Design the grip by which a user tightens the camera clamp of a small dolly with thumb and finger. It turns a standard M4 × 16 hexagon screw, whose head is 7 mm across flats and 2.8 mm high, with 0.1 N m, thousands of times and without ever slipping on it. When the clamp is tight, the housing's wall is 4 mm from the underside of the head, and that gap must stay mostly free for wear. A bar passes 9.2 mm below the screw's axis. To one side, about 6.6 mm from the axis, the edge of the housing's flank stands 0.8 mm out in front of the wall. The dolly sells 10,000 a year.

At 13.5 mm across, the knob needs 0.1 N m / 13.5 mm = 7.4 N from each of two fingers, an easy pinch, and it clears the bar by 2.4 mm.

I die-cast it in zinc straight over the screw's head. The hexagon then carries the torque in solid metal, with no glue or press fit to work loose, and about 2.4 mm of zinc is left outside its corners. The casting also reaches 0.8 mm under the head, so the knob can't be pulled off, and 3.2 mm of the gap to the wall stays free. The knob's rim, 6.75 mm from the axis, meets the edge of the housing's flank 0.8 mm before the wall, so 3.2 - 0.8 = 2.4 mm is left for further tightening, still most of the 4 mm.

The rim has 32 fine flutes, 0.3 mm deep, for grip. They run along the axis with 1.1° of draft, so they leave the die without slides. The face has a shallow dish and a chamfered edge, and the knob is painted.

CAD program (FreeCAD, mm):

```python
"""Clamp knob."""

import math

import FreeCAD as App
import Part
from FreeCAD import Vector

CLAMP_SCREW_L = 16
CLAMP_KNOB = (13.5, -0.8, 4.9)
KNOB_FLUTES, HEAD_AF, SCREW_POINT = 32, 7, 0.45

Z = Vector(0, 0, 1)


def polar(radius, degrees):
    return Vector(radius * math.cos(math.radians(degrees)), radius * math.sin(math.radians(degrees)), 0)


def outline(*corners):
    """A closed outline on the XZ plane through corners (u, v)."""
    points = [Vector(u, 0, v) for u, v in corners]
    return Part.Face(Part.makePolygon(points + points[:1]))


def tapered_prism(corners, height, taper):
    """A prism on counterclockwise corners that narrows upwards, with a cone in each inside corner."""
    inset = height * math.tan(math.radians(taper))
    up = Vector(0, 0, height)
    count = len(corners)
    inward = []
    for k in range(count):
        along = (corners[(k + 1) % count] - corners[k]).normalize()
        inward.append(Vector(-along.y, along.x, 0))

    faces, rim, tops = [], [], []
    for k, corner in enumerate(corners):
        before, after = inward[k - 1], inward[k]
        if before.cross(after).z > 0:
            top = corner + (before + after) * (inset / (1 + before.dot(after))) + up
            tops.append((top, top))
        else:
            start = corner + before * inset + up
            middle = corner + (before + after).normalize() * inset + up
            end = corner + after * inset + up
            tops.append((start, end))
            rim.append(Part.Arc(start, middle, end).toShape())
            turn = math.degrees(before.getAngle(after))
            faces.append(Part.makeLine(corner, end).revolve(corner, Z, turn))

    for k in range(count):
        n = (k + 1) % count
        a, b = tops[k][1], tops[n][0]
        faces.append(Part.Face(Part.makePolygon([corners[k], corners[n], b, a, corners[k]])))
        rim.append(Part.makeLine(a, b))

    faces.append(Part.Face(Part.makePolygon(corners + corners[:1])))
    faces.append(Part.Face(Part.Wire(Part.sortEdges(rim)[0])))
    return Part.makeSolid(Part.makeShell(faces))


def knob(diameter, low, high, dish):
    """A finely fluted knob, cast over the head of a hexagon screw, with a shallow dish in its face."""
    r = diameter / 2
    corners = [polar(r - (0.3 if k % 3 == 2 else 0), 120 * k / KNOB_FLUTES) for k in range(3 * KNOB_FLUTES)]
    body = tapered_prism(corners, high - low, 1.1).translated(Vector(0, 0, low))
    rim = outline((r - 0.7, high), (r + 0.3, high), (r + 0.3, high - 1))
    body = body.cut(rim.revolve(Vector(0, 0, 0), Z, 360))
    floor = dish - 0.25 * math.tan(math.radians(30))
    body = body.cut(Part.makeCone(floor, dish, 0.25, Vector(0, 0, high - 0.25)))
    return body.cut(make_hex_screw(CLAMP_SCREW_L))


def make_hex_screw(length):
    corner_radius = HEAD_AF / 2 / math.cos(math.radians(30))
    hexagon = Part.makePolygon([polar(corner_radius, 60 * k) for k in range(6)] + [polar(corner_radius, 0)])
    head = Part.Face(hexagon).extrude(Vector(0, 0, 2.8))
    shank = outline((0, 0), (2, 0), (2, SCREW_POINT - length), (2 - SCREW_POINT, -length), (0, -length))
    return head.fuse(shank.revolve(Vector(0, 0, 0), Z, 360))


result = knob(*CLAMP_KNOB, dish=5.2)
Part.show(result)
```
